Four rotary joints of a robot use the same small servo, whose own shaft must carry torque only. This part sits on the servo's face and holds the outer ring of a preloaded crossed roller bearing, 20 × 31 × 5 mm, true to the output axis. All positions are from that axis and the face: the case is 28.5 mm wide and reaches from 11.25 mm on one side to 35.25 mm on the other, with M2.5 threads 11 mm to each side, at 8 mm toward the near end and 32 mm toward the far one. The horn is 20.5 mm across and 2 mm high, and the ring's rear face lies 5 mm up. A flat retainer with four M2.5 screws on a 37 mm circle clamps the ring. The bearing sees up to 12 N m of tilt, and end stops on the retainer put in 1.9 N m of twist. The ring must come out without a press. 80 a year, indoors.

What matters is that the ring runs true to a servo shaft that has no pilot of its own. The housing therefore locates on the case: a skirt 2 mm deep fits round its near end with 0.05 mm of play across the case. Lengthwise it stops the housing one way only, and the 2.8 mm screw holes would let it sit 0.15 mm off the other way. So the housing is pushed toward the far end, until the skirt touches the case, and held there while the case screws are tightened. As drawn, the housing is then at most 0.025 mm off in either direction, and the ring, with 0.005 mm from its slip fit, at most 0.03 mm. The skirt also takes the twist from the end stops, together with the four screws.

It is milled from 6061-T6, with the pocket cut from below and the seat bored from above. The seat is 31.01 mm, a slip fit, so the ring lifts out by hand. The body ends 9.8 mm above the case and the ring at 10, so the retainer bears on the ring with 0.2 mm of nip. Behind the ring the bore is 28 mm, which leaves a 1.5 mm shoulder.

The body is 43 mm across, which gives the retainer's threads 1.75 mm of wall on both sides. Two case screws sit in 5 mm wells under the ring, and a 3 mm thick tail reaches the far pair.

The model, in build123d:

```python
"""Twist housing. In the servo's coordinates: its skirt fits round the case, and its ring takes every load but the torque off the servo's shaft."""

import math
from collections import namedtuple
from build123d import *

UP = (0, 0, 1)
CLEAR = {2: 2.2, 2.5: 2.8, 3: 3.4, 4: 4.5, 5: 5.5, 6: 6.6, 8: 9}
LEAD_IN = 0.4
SEAT = 0.01
SNUG, NIP = 0.01, 0.2  # the slip fit of a bearing's ring that floats or is clamped by its faces, and by how much a clamped one stands out of its seat or past its journal
FAR = 400  # longer than any cut
SADDLE_PLAY = 0.05
Servo = namedtuple("Servo", "wide long deep head horn horn_h pcd horn_m case_m face_x face_y side_y side_gap")
SMALL = Servo(28.5, 46.5, 34, 11.25, 20.5, 2, 16, 2, 2.5, 11, (-8, 32), (4, 28), 12)  # XM430
Bearing = namedtuple("Bearing", "bore outside wide inner")  # inner: the outside of the inner ring
TWIST_RING = Bearing(20, 31, 5, 24)
HOUSING_R = 21.5
HOUSING_SKIRT = 2
HOUSING_FLOOR = 2
HOUSING_TAIL = 3
HOUSING_SEAT = 5
HOUSING_WELL = 5
TWIST_RING_TOP = HOUSING_SEAT + TWIST_RING.wide
HOUSING_H = TWIST_RING_TOP - NIP
TWIST_RETAINER_PCD = 37
TWIST_THREAD = 6
SHOULDER_STEP = 3  # by how much the bore behind a bearing is smaller


def around(radius, count, start=0.0):
    return [(radius * math.cos(a), radius * math.sin(a)) for a in (math.radians(start + 360 * k / count) for k in range(count))]


def peg(start, way, d, long):
    return Solid.make_cylinder(d / 2, long, Plane(start, z_dir=way))


def cut(*tools):
    add(list(tools), mode=Mode.SUBTRACT)


def holes(spots, d, plane=Plane.XY, depth=None):
    """Round holes at spots on a plane: through all, or so deep under it."""
    cut(*(peg(plane.from_local_coords((x, y, 0 if depth else FAR)), -plane.z_dir, d, depth or 2 * FAR) for x, y in spots))


END_Y = SMALL.long - SMALL.head  # the end face of a small servo, from its axis


def seat_chamfers(part, d):
    """The mouths of a bearing seat of that diameter, in the part's top and bottom faces."""
    box = part.bounding_box()
    return [e for e in part.edges().filter_by(GeomType.CIRCLE) if abs(e.radius - d / 2) <= SEAT and min(abs(e.center().Z - box.min.Z), abs(e.center().Z - box.max.Z)) < 1e-3]


def face_screws(servo):
    return [(s * servo.face_x, y) for y in servo.face_y for s in (-1, 1)]


TWIST_RETAINER_SCREWS = around(TWIST_RETAINER_PCD / 2, 4)
CASE_POCKET, CASE_CORNER, SKIRT_END = SMALL.wide + SADDLE_PLAY, 2.5, 12


def housing_outline():
    with BuildSketch() as outline:
        Circle(HOUSING_R)
        RectangleRounded(SMALL.wide, END_Y, 3, align=(Align.CENTER, Align.MIN))
        fillet(outline.vertices().filter_by(lambda v: abs(math.hypot(v.X, v.Y) - HOUSING_R) < 1e-3 and v.Y > 1), 8)
    return outline.sketch


top = Plane.XY.offset(HOUSING_H)
with BuildPart() as part:
    add(peg((0, 0, -HOUSING_SKIRT), UP, 2 * HOUSING_R, HOUSING_SKIRT + HOUSING_H))
    extrude(housing_outline(), HOUSING_TAIL, UP)
    with BuildSketch():
        with Locations((0, -SMALL.head - SADDLE_PLAY / 2)):
            RectangleRounded(CASE_POCKET, FAR, CASE_CORNER, align=(Align.CENTER, Align.MIN))
        with Locations((0, SKIRT_END)):
            Rectangle(FAR, FAR, align=(Align.CENTER, Align.MIN))
    extrude(amount=-HOUSING_SKIRT, mode=Mode.SUBTRACT)
    holes([(0, 0)], SMALL.horn + 1)
    holes([(0, 0)], TWIST_RING.outside - SHOULDER_STEP, top, HOUSING_H - HOUSING_FLOOR)
    holes([(0, 0)], TWIST_RING.outside + SNUG, top, HOUSING_H - HOUSING_SEAT)
    chamfer(seat_chamfers(part.part, TWIST_RING.outside), LEAD_IN)
    holes(face_screws(SMALL)[:2], HOUSING_WELL, top, HOUSING_H - HOUSING_FLOOR)
    holes(face_screws(SMALL), CLEAR[2.5])
    holes(TWIST_RETAINER_SCREWS, 2.5, top, TWIST_THREAD)

result = part.part
```
